This block ends a prosthetic forearm and carries the turning wrist. Datum: the forearm's end, z negative inward.

- Main bearing, 36 mm outside, z = -11 to -3. A cover ring at z = -3 clamps it.
- Motor plate against the block at z = -20. Ring and plate each have four M2 clearance holes on a 44 mm circle, at 32°, 148°, 212° and 328°.
- Gear on the axis, 28 mm across, z = -16.5 to -11.6.
- Pinion at x = -18, 10 mm across, reaching from the motor plate to z = -12.8. Beside it are two screw heads, 3 mm wide, at y = ±6.5.
- Forearm side plates on y = ±22, with M3 clearance holes at x = ±7.5, z = -16.
- Outer shell, 54.3 mm inside, with M2.5 screws at x = ±27, z = -7.

A push of 100 N at the fingertips puts 18 N m of bending on it. One a year.

Bearing and gear share an axis, so the block is turned from aluminium, 54 mm across, and then milled. It fills the space from z = -20 to -3. Two flats 44 mm apart seat it between the side plates.

The bearing seat is 36 mm wide and 7.96 mm deep. Being 0.04 mm shallower than the ring, it makes sure that the cover clamps the bearing. Behind it a 31 mm bore clears the gear and leaves a shoulder under the ring.

From the rear, a pocket of 12 × 18 mm, 7.7 mm deep, opens into the bore. Its length clears the motor's screw heads as well as the pinion, and at least 2.2 mm of wall remains outside it.

Four M3 threads join the side plates. If they alone resist 18 N m at 7.5 mm from the axis, each takes 600 N. The M2 and M2.5 threads are blind.

CAD program (build123d, mm):

```python
"""Wrist housing."""

import math
from build123d import *

DOWN = (Align.CENTER, Align.CENTER, Align.MAX)
FLIP = Rot(180, 0, 0)
TO_X = Rot(0, 90, 0)
TO_Y = Rot(-90, 0, 0)
FROM_Y = Rot(90, 0, 0)
FOREARM_L = 245
PITCH = {1.6: 0.35, 2: 0.4, 2.5: 0.45, 3: 0.5, 4: 0.7, 5: 0.8, 6: 1}
NIP = 0.04  # a seat is this much shallower than the bearing ring that is clamped in it


def polar(r, angle):
    return (r * math.cos(math.radians(angle)), r * math.sin(math.radians(angle)))


def drill(places, d, depth, sink=0.0, bore=None):
    """Holes that run down -z of each place, with a countersink of that diameter or a counterbore (diameter, depth)."""
    with Locations(*places):
        Cylinder(d / 2, depth, align=DOWN, mode=Mode.SUBTRACT)
        if sink:
            Cone(d / 2, sink / 2, (sink - d) / 2, align=DOWN, mode=Mode.SUBTRACT)
        if bore:
            Cylinder(bore[0] / 2, bore[1], align=DOWN, mode=Mode.SUBTRACT)


def tap_blind(places, d, depth):
    """Blind threads, with the tap drill three pitches deeper."""
    drill(places, d, depth)
    drill(places, d - PITCH[d], depth + 3 * PITCH[d])


def on_top(points, z):
    return [Pos(x, y, z) for x, y in points]


def below(points, z):
    return [Pos(x, y, z) * FLIP for x, y in points]


def radial(r, angle, z):
    """A place on a cylinder about z, its own z pointing outward."""
    return Rot(0, 0, angle) * Pos(r, 0, z) * TO_X


SMALL_ROLLER = (20, 36, 8)
WRIST_FLAT = 22
WRIST_BOLTS = ((FOREARM_L - 16, -7.5), (FOREARM_L - 16, 7.5))
WRIST_D = 54
WRIST_FRONT = -3
WRIST_REAR = -20
WRIST_MODULE = 0.5
WRIST_TEETH = 54
PINION_TEETH = 18
PINION_XY = (-WRIST_MODULE * (WRIST_TEETH + PINION_TEETH) / 2, 0)
PINION_POCKET = (12, 18, 7.7)
WRIST_BORE = 31
WRIST_RING_BOLTS = [polar(22, a) for a in (32, 148, 212, 328)]
WRIST_SIDE_HOLES = [Pos(-z, side * WRIST_FLAT, x - FOREARM_L) * way for x, z in WRIST_BOLTS for side, way in ((-1, FROM_Y), (1, TO_Y))]
WRIST_SHELL_HOLES = [radial(WRIST_D / 2, a, -7) for a in (0, 180)]


def wrist_outline():
    with BuildSketch() as outline:
        Circle(WRIST_D / 2)
        Rectangle(WRIST_D, 2 * WRIST_FLAT, mode=Mode.INTERSECT)
    return outline.sketch


def pinion_pocket():
    with BuildSketch() as pocket:
        with Locations(PINION_XY):
            RectangleRounded(*PINION_POCKET[:2], 3.5)
    return pocket.sketch


with BuildPart() as housing:
    extrude(Pos(0, 0, WRIST_REAR) * wrist_outline(), WRIST_FRONT - WRIST_REAR)
    drill([Pos(0, 0, WRIST_FRONT)], WRIST_BORE, 20, bore=(SMALL_ROLLER[1], SMALL_ROLLER[2] - NIP))
    extrude(Pos(0, 0, WRIST_REAR) * pinion_pocket(), PINION_POCKET[2], mode=Mode.SUBTRACT)
    tap_blind([*on_top(WRIST_RING_BOLTS, WRIST_FRONT), *below(WRIST_RING_BOLTS, WRIST_REAR)], 2, 5)
    drill(WRIST_SIDE_HOLES, 3, 11)
    tap_blind(WRIST_SHELL_HOLES, 2.5, 6)

result = housing.part
```
